- Purpose: close the lens opening of a floating camera ball, clear enough to film through. Depths run from the ball's centre.
- It lies in a round seat in foam, 30.5 mm across, with its floor at 121 mm. In the middle of that floor is a 16 mm hole for the lens.
- The lens tip stands at 120.2 mm and must not be touched.
- The seat's outer rim is at 124 mm. When the ball rolls, foam dents up to 1 mm, and the part must still stay off flat ground.
- The ball can be pushed 0.3 m under water, and no water may pass.
- It is fixed from outside, onto foam that solvents dissolve.
- One piece, from stock if possible.

Clear PVC sheet is tough, cheap and easily glued with a solvent-free adhesive, so a plain disc will do.

At 30 mm it drops into the seat with 0.25 mm all round. Outside the 16 mm hole that leaves a ledge 7 mm wide for an unbroken ring of glue, which is the seal.

Thickness is a matter of room. At 1 mm the outer face lies at 122, 2 mm under the rim, so a 1 mm dent in the foam still leaves 1 mm. A 2 mm sheet would use that up. Strength allows the thin one: 0.3 m of water is 0.003 MPa, and over the 8 mm radius of the hole the bending stress is about 1.27 x 0.003 x 8² / 1² = 0.24 MPa.

The disc is routed with its protective film on, so the face stays unscratched until it is glued in.

The model, in CadQuery:

```python
"""Window. Its outer face is z = 0, 122 mm from the ball's centre, and z runs inward to the seat's floor."""

import cadquery as cq

WINDOW_D, WINDOW_T = 30, 1

result = cq.Workplane("XY").circle(WINDOW_D / 2).extrude(WINDOW_T)
```
